- Rear wall of a flameproof starter box on a mining drill rig. It carries the switchgear and fixes the box to the machine.
- Datum: centre of the box, x across, y up.
- Box walls: 400 mm square outside, joined gas-tight to the front face.
- Machine wall behind: M16 threads at x -255, y ±190 and x 255, y ±150.
- Three electrical devices, about 12 kg together: M6 screws 60 mm above and below (90, -80), (-100, -100) and (95, 110).
- Circuit board, centred on (-95, 115): five M4 posts, at (±63, ±38) and (-16, -38) from that centre.
- Earth screws M8: inside at (-10, -160), outside at (240, 40).
- It must contain a gas explosion inside; no opening may lead through it.
- 10 a year.

The plate must hold screws without becoming a leak path, and that sets its thickness. An M6 thread 12 mm deep needs a hole that ends about 16.5 mm down, drill point included. In 20 mm S355 this leaves 3.5 mm of solid steel. All the threads for devices, board and earth are therefore blind.

The outline is 560 x 430 mm. The height leaves a 15 mm ledge above and below the box for the weld. The width puts two feet outside the box, so the M16 fixing bolts never enter the flameproof space. Their 17.5 mm holes go right through, which is harmless there.

Laser cutting gives the outline and the bolt holes; the blind holes are drilled and tapped.

The model, in CadQuery:

```python
"""Starter back."""

import cadquery as cq

PLATE = 20
THREAD_PITCH = {4: 0.7, 6: 1, 8: 1.25, 10: 1.5, 12: 1.75, 16: 2, 20: 2.5, 24: 3, 27: 3}
TAP_DRILL = {4: 3.3, 6: 5, 8: 6.8, 10: 8.5, 12: 10.2, 16: 14, 20: 17.5, 24: 21, 27: 24}
CLEAR = {4: 4.5, 6: 6.6, 8: 9, 10: 11, 12: 13.5, 16: 17.5, 20: 22, 24: 26, 27: 30}
STARTER_BOX = 400
BOARD_AT = (-95, 115)
BOARD_HOLES = [*((x, y) for x in (-63, 63) for y in (-38, 38)), (-16, -38)]
CONTACTOR_AT, TRANSFORMER_AT, ISOLATOR_AT = (90, -80), (-100, -100), (95, 110)
SWITCHGEAR_FEET, STARTER_BOLTS = [(0, -60), (0, 60)], [(x, y) for x, half in ((-255, 190), (255, 150)) for y in (-half, half)]
EARTH_SCREWS = [(-10, -160), (240, 40)]
SWITCHGEAR = (CONTACTOR_AT, TRANSFORMER_AT, ISOLATOR_AT)


def shifted(points, dx=0, dy=0):
    return [(x + dx, y + dy) for x, y in points]


def tapped(d, depth, points):
    """Blind threads that run down from each place, drilled three pitches deeper."""
    r, floor = TAP_DRILL[d] / 2, -depth - 3 * THREAD_PITCH[d]
    hole = (
        cq.Workplane("XZ")
        .polyline([(0, 0), (d / 2, 0), (d / 2, -depth), (r, -depth), (r, floor), (0, floor - 0.6 * r)])
        .close()
        .revolve(360, (0, 0), (0, 1))
        .val()
    )
    return (
        cq.Workplane("XY", origin=(0, 0, PLATE))
        .pushPoints(points)
        .eachpoint(lambda loc: hole.moved(loc), True)
    )


SWITCHGEAR_SCREWS = [p for at in SWITCHGEAR for p in shifted(SWITCHGEAR_FEET, *at)]

result = (
    cq.Workplane("XY")
    .box(560, STARTER_BOX + 30, PLATE, centered=(True, True, False))
    .edges("|Z")
    .fillet(15)
    .faces(">Z")
    .workplane(origin=(0, 0, PLATE))
    .pushPoints(STARTER_BOLTS)
    .hole(CLEAR[16])
    .cut(tapped(6, 12, SWITCHGEAR_SCREWS))
    .cut(tapped(4, 10, shifted(BOARD_HOLES, *BOARD_AT)))
    .cut(tapped(8, 10, EARTH_SCREWS))
)
```
